The friction disc of a motor's holding brake, 64 mm across, needs a fixed face to be squeezed against with 366 N. Take that face as datum. Three 6 mm posts end on it, on a 71 mm circle at 90, 210 and 330 degrees, each with an M3 thread behind it for fastening. On the same circle at 30, 150 and 270 degrees, M4 screws with 7 mm heads must pass through to fix the whole brake after it is assembled. A 40 mm hub turns in the centre, the brake is 80 mm across, and potted windings begin 8 mm beyond the datum. Half of the 6.9 N m holding torque lands here. The yearly number is 4,000.

With the brake bolted in last, its fixing screws have to get past this plate. Three 8.5 mm notches, open to the rim, let the 7 mm heads and their key through.

The plate is laser-cut from S235 and ground on both faces, because the disc needs a flat track; nickel plating protects it. It is 3.8 mm thick. Countersinks of 6.8 mm take the M3 heads flush and leave about 2.1 mm of straight hole beneath, so nothing stands out toward the windings, which stay 4.2 mm away.

Half the torque at the screws' 35.5 mm radius is 3,450 / 35.5 = 97 N, shared by three screws. The outside follows the 80 mm brake and gives each post a full seat. The 42 mm bore clears the hub by 1 mm and still leaves the disc an 11 mm wide track.

The part in CadQuery (millimetres):

```python
"""Brake plate. z = 0 is its countersunk face, toward the windings; the datum, which the disc is squeezed against, is the face at z = 3.8."""

import math
import cadquery as cq

M3_CLEAR = 3.4
BRAKE_D = 80
BRAKE_CIRCLE = 71
FIXING_ANGLES = (30, 150, 270)
SPACER_ANGLES = (90, 210, 330)
BRAKE_PLATE_T = 3.8
PLATE_BORE = 42
HEAD_NOTCH_W = 8.5
SINK_D = 6.8


def polar(radius, angle):
    return radius * math.cos(math.radians(angle)), radius * math.sin(math.radians(angle))


def on_circle(diameter, angles):
    return [polar(diameter / 2, a) for a in angles]


SPACER_HOLES = on_circle(BRAKE_CIRCLE, SPACER_ANGLES)


def brake_disc(notches, thickness):
    """A ring of the brake's size with notches (angle, width) that open to the rim."""
    disc = cq.Workplane("XY").circle(BRAKE_D / 2).extrude(thickness)
    for angle, width in notches:
        notch = (
            cq.Workplane("XY")
            .polarArray(BRAKE_CIRCLE / 2 + 5, angle, 360, 1)
            .slot2D(10 + width, width)
            .extrude(thickness)
        )
        disc = disc.cut(notch)
    rim_corners = disc.edges("|Z").filter(
        lambda e: abs(math.hypot(e.Center().x, e.Center().y) - BRAKE_D / 2) < 0.01
        and abs(e.Center().y) > 0.01
    )
    bore = cq.Workplane("XY").circle(PLATE_BORE / 2).extrude(thickness)
    return rim_corners.fillet(1).cut(bore)


# the countersinks open on z = 0, so the holes are drilled from a plane that faces -z
plate = (
    brake_disc([(a, HEAD_NOTCH_W) for a in FIXING_ANGLES], BRAKE_PLATE_T)
    .copyWorkplane(cq.Workplane(cq.Plane((0, 0, 0), (-1, 0, 0), (0, 0, -1))))
    .pushPoints([(-x, y) for x, y in SPACER_HOLES])
    .cskHole(M3_CLEAR, SINK_D, 90)
)

result = plate
```
